- Closes and carries each end of two rollers on which a roll of cling film lies and turns.
- Roller: stainless tube, 27 mm outside, 25.8 mm bore with some scatter; its end is the datum.
- Shaft: fixed steel, 8 mm, through the middle.
- Thrust face: flat steel sheet square to the shaft, 5 mm outside the tube's end. At one end of each roller this is the brake's spring plate, which bows and leans by about 4° when fully tight. A brake presses the cap on it with up to 41 N, and the rubbing there is what drags the film.
- Radial load: up to 70 N on one cap, at slow hand speed.
- The film's edge runs up to the tube's end and must not wander past it.
- Nearest neighbour: a rivet's end, 25 mm from the shaft's axis.
- Dry running beside food, wiped with damp cloths.
- Four in a machine: 8,000 a year.

Dry running on steel beside food points to acetal, and 8,000 a year pays for a small mould. The cap is then bearing, plug and flange in one piece.

The bore is 8.3 mm on the 8 mm shaft. Its outer 5 mm are straight and the rest has draft, so I count only those: 70 / (8 × 5) = 1.75 MPa, which is light for acetal.

A 12 mm spigot goes into the tube. Welded tube varies, so six small ribs stand up to 0.35 mm proud of the bore's radius and crush as the cap is pressed in; the spigot's tip tapers to lead it.

The flange is 32 mm across, which makes a 2.5 mm step that holds the film's edge. Only the hub, 14.7 mm across, stands 1 mm proud and takes the thrust, so the drag acts at a small radius: about 6 mm on a flat sheet, and 7.4 mm where the tight brake plate leans on the hub's edge. At 4° the plate comes (16 − 7.4) × tan 4° = 0.6 mm nearer at the flange's rim, which the 1 mm clears. The inside is cored to leave walls of about 2.2 mm. The flange's rim outside the tube stays solid, 4 mm thick, so it cools last and may sink a little; that does no harm, as neither the shaft nor the thrust face runs on it.

The model, in FreeCAD:

```python
"""Large cap."""

import math

import FreeCAD as App
import Part
from FreeCAD import Vector

SHAFT_D = 8
BORE = SHAFT_D + 0.3
SUPPORT_D = 27
TUBE_WALL = 0.6
LARGE_CAP = (32, 5)
CAP_SPIGOT, CAP_LAND, CAP_TIGHT, CAP_RIBS, CAP_CRUSH = 12, 6, 0.1, 6, 0.3


def rounded(*corners):
    """An outline through corners (u, v) or (u, v, radius)."""
    points = [Vector(c[0], 0, c[1]) for c in corners]
    spans = []
    for i, c in enumerate(corners):
        p = points[i]
        if len(c) == 3:
            back = (points[i - 1] - p).normalize()
            ahead = (points[(i + 1) % len(points)] - p).normalize()
            half = back.getAngle(ahead) / 2
            setback = c[2] / math.tan(half)
            middle = p + (back + ahead).normalize() * (c[2] / math.sin(half) - c[2])
            spans.append([p + back * setback, middle, p + ahead * setback])
        else:
            spans.append([p])

    edges = []
    for i, span in enumerate(spans):
        edges.append(Part.LineSegment(spans[i - 1][-1], span[0]).toShape())
        if len(span) == 3:
            edges.append(Part.Arc(*span).toShape())
    return Part.Face(Part.Wire(edges))


def triangle(x, z, r):
    """A triangle of circumradius r about (x, 0, z), one corner pointing to +x."""
    angles = [math.radians(a) for a in (0, 120, 240)]
    points = [Vector(x + r * math.cos(a), r * math.sin(a), z) for a in angles]
    return Part.makePolygon(points + points[:1])


def make_cap(tube_d, d, width, wall):
    """A plain bearing: the spigot (-z) is pressed into the tube, whose scatter its crush ribs take up; the hub's face takes the thrust."""
    seat, bore, rib, cored = (tube_d + CAP_TIGHT) / 2 - TUBE_WALL, BORE / 2, 0.6, width - 1 - wall
    profile = rounded((bore, width), (bore + wall + 1, width), (bore + wall + 2, width - 1, 0.8), (d / 2 - 0.05, width - 1, 0.6), (d / 2, 0), (seat, 0),
                      (seat, -CAP_LAND), (seat - 0.3, -CAP_SPIGOT), (seat - wall + 0.1, -CAP_SPIGOT), (seat - wall - 0.05, cored, 0.6),
                      (bore + wall + 0.05, cored, 0.6), (bore + wall - 0.1, -CAP_SPIGOT), (bore + 0.15, -CAP_SPIGOT), (bore, 0))
    cap = profile.revolve(Vector(0, 0, 0), Vector(0, 0, 1), 360)

    sections = [
        triangle(seat + crest - rib, z, rib)
        for z, crest in ((0, CAP_CRUSH), (-CAP_LAND, CAP_CRUSH - 0.1), (-CAP_LAND - 3, -0.3))  # it drafts, then leads in
    ]
    ridge = Part.makeLoft(sections, True, True)
    return cap.multiFuse([ridge.rotated(Vector(0, 0, 0), Vector(0, 0, 1), i * 360 / CAP_RIBS) for i in range(CAP_RIBS)])


result = make_cap(SUPPORT_D, *LARGE_CAP, 2.2)
Part.show(result)
```
